- Lower part of a quadcopter's propeller guard, clamped between a motor and its arm. It carries three guard posts.
- Datum: motor axis, x outward along the arm.
- Posts, 5 mm with M3 threads, stand at 75.5 mm radius, at -45°, 0° and 45°. Their tops are tied to those of the other corners, and a rail lies under each end post.
- Motor base 25.6 mm across, with M3 threads in a cross of 16 and 19 mm, set at 45°; the shaft needs an 8 mm opening.
- Motor screws 10 mm long pass a 0.5 mm washer and a 5 mm arm, and must enter the base by 3 mm, no more.
- The propeller sweeps 65 mm radius, from 18 mm above. Its wash must get past.
- Load: a 50 N flat push at an end post, half of it 29 mm above this part. No post may reach the propeller.
- 2,000 a year. Every gram counts; no moulds, no carbon laminate.

The push tries to tip a post inward, and that bends the spoke under it. If one spoke took the upper 25 N alone, 25 x 29 = 725 N mm on a 4.5 x 1.5 mm section gives 430 MPa. Aluminium 7075-T6 bears that; 6061-T6 would yield. The tied post tops share the load and keep the lean down, to an estimated 3 mm of the 8 mm between post and propeller. That still has to be tested.

The motor screws fix the thickness: 10 mm less 0.5, 5 and 3 leaves 1.5 mm. The part is flat, so it is routed from sheet and then anodised black; a laser would leave fine cracks along the edges of 7075.

A 29 mm hub covers the whole motor base. Three spokes run straight to the posts, and a quarter ring 3.6 mm wide joins them; the rest is open for the wash. Round eyes of 6.6 mm give each post a full seat. Inside corners have radii of 2 to 3 mm, because cracks would start there. Short slots take both spacings of the motor's cross.

The part in FreeCAD (millimetres):

```python
"""Guard corner."""

import math
import FreeCAD as App
import Part
from FreeCAD import Vector

M3_CLEAR = 3.2
CUTTER_R = 2  # least inside radius of a routed outline
SHAFT_HOLE = 8  # under the motor
MOTOR_HOLES = (16, 19)  # the standard cross of four M3
MOTOR_CLOCK = 45  # the cross is turned so that the leads leave along the arm
GUARD_R = 75.5
GUARD_FAN = 45
GUARD_T = 1.5
GUARD_HUB_D = 29
SPOKE_W = 4.5
ARC_W = 3.6
EYE_D = 6.6
GUSSET_R = 3

ORIGIN = Vector(0, 0, 0)
UP = Vector(0, 0, 1)


def polar(radius, angle):
    return Vector(radius * math.cos(math.radians(angle)), radius * math.sin(math.radians(angle)), 0)


def corners(solid, test):
    """The upright edges of a plate whose place passes the test."""
    upright = [e for e in solid.Edges if e.BoundBox.ZLength > GUARD_T / 2]
    return [e for e in upright if test(e.CenterOfMass.x, e.CenterOfMass.y)]


def motor_mount():
    """The shaft opening and four slots that take either spacing of the motor's cross."""
    near, far = MOTOR_HOLES[0] / 2, MOTOR_HOLES[1] / 2
    r = M3_CLEAR / 2
    outline = [
        Part.Arc(Vector(far, -r, 0), Vector(far + r, 0, 0), Vector(far, r, 0)),
        Part.LineSegment(Vector(far, r, 0), Vector(near, r, 0)),
        Part.Arc(Vector(near, r, 0), Vector(near - r, 0, 0), Vector(near, -r, 0)),
        Part.LineSegment(Vector(near, -r, 0), Vector(far, -r, 0)),
    ]
    slot = Part.Face(Part.Wire([c.toShape() for c in outline])).extrude(Vector(0, 0, GUARD_T))
    slots = [slot.rotated(ORIGIN, UP, MOTOR_CLOCK + 90 * k) for k in range(4)]
    return [Part.makeCylinder(SHAFT_HOLE / 2, GUARD_T)] + slots


GUARD_ANGLES = [k * GUARD_FAN for k in (-1, 0, 1)]
GUARD_POSTS = [polar(GUARD_R, angle) for angle in GUARD_ANGLES]


def guard_band():
    """The quarter ring that runs through a corner's posts."""
    inner, outer = GUARD_R - ARC_W / 2, GUARD_R + ARC_W / 2
    outline = [
        Part.Arc(polar(outer, -GUARD_FAN), polar(outer, 0), polar(outer, GUARD_FAN)),
        Part.LineSegment(polar(outer, GUARD_FAN), polar(inner, GUARD_FAN)),
        Part.Arc(polar(inner, GUARD_FAN), polar(inner, 0), polar(inner, -GUARD_FAN)),
        Part.LineSegment(polar(inner, -GUARD_FAN), polar(outer, -GUARD_FAN)),
    ]
    return Part.Face(Part.Wire([c.toShape() for c in outline])).extrude(Vector(0, 0, GUARD_T))


def hollow_corners(solid):
    """The edges at which the outline turns inward, around the hub and the eyes."""
    def hollow(x, y):
        at_hub = math.hypot(x, y) < GUARD_HUB_D / 2 + 0.01
        at_eye = any(math.hypot(x - p.x, y - p.y) < EYE_D / 2 + 0.01 for p in GUARD_POSTS)
        return at_hub or at_eye
    return corners(solid, hollow)


hub = Part.makeCylinder(GUARD_HUB_D / 2, GUARD_T)
spoke = Part.makeBox(GUARD_R, SPOKE_W, GUARD_T, Vector(0, -SPOKE_W / 2, 0))
spokes = [spoke.rotated(ORIGIN, UP, angle) for angle in GUARD_ANGLES]
corner = hub.multiFuse(spokes + [guard_band()]).removeSplitter()
gussets = corners(corner, lambda x, y: GUARD_R / 2 < math.hypot(x, y) < GUARD_R - ARC_W / 2 + 0.01)
corner = corner.makeFillet(GUSSET_R, gussets)

# each eye is turned so that its seam lies inside the spoke
eye = Part.makeCylinder(EYE_D / 2, GUARD_T, Vector(-GUARD_R, 0, 0))
eyes = [eye.rotated(ORIGIN, UP, 180 + angle) for angle in GUARD_ANGLES]
corner = corner.multiFuse(eyes).removeSplitter()
corner = corner.makeFillet(CUTTER_R, hollow_corners(corner))

holes = [Part.makeCylinder(M3_CLEAR / 2, GUARD_T, post) for post in GUARD_POSTS]
corner = corner.cut(motor_mount() + holes)

result = corner
Part.show(result)
```
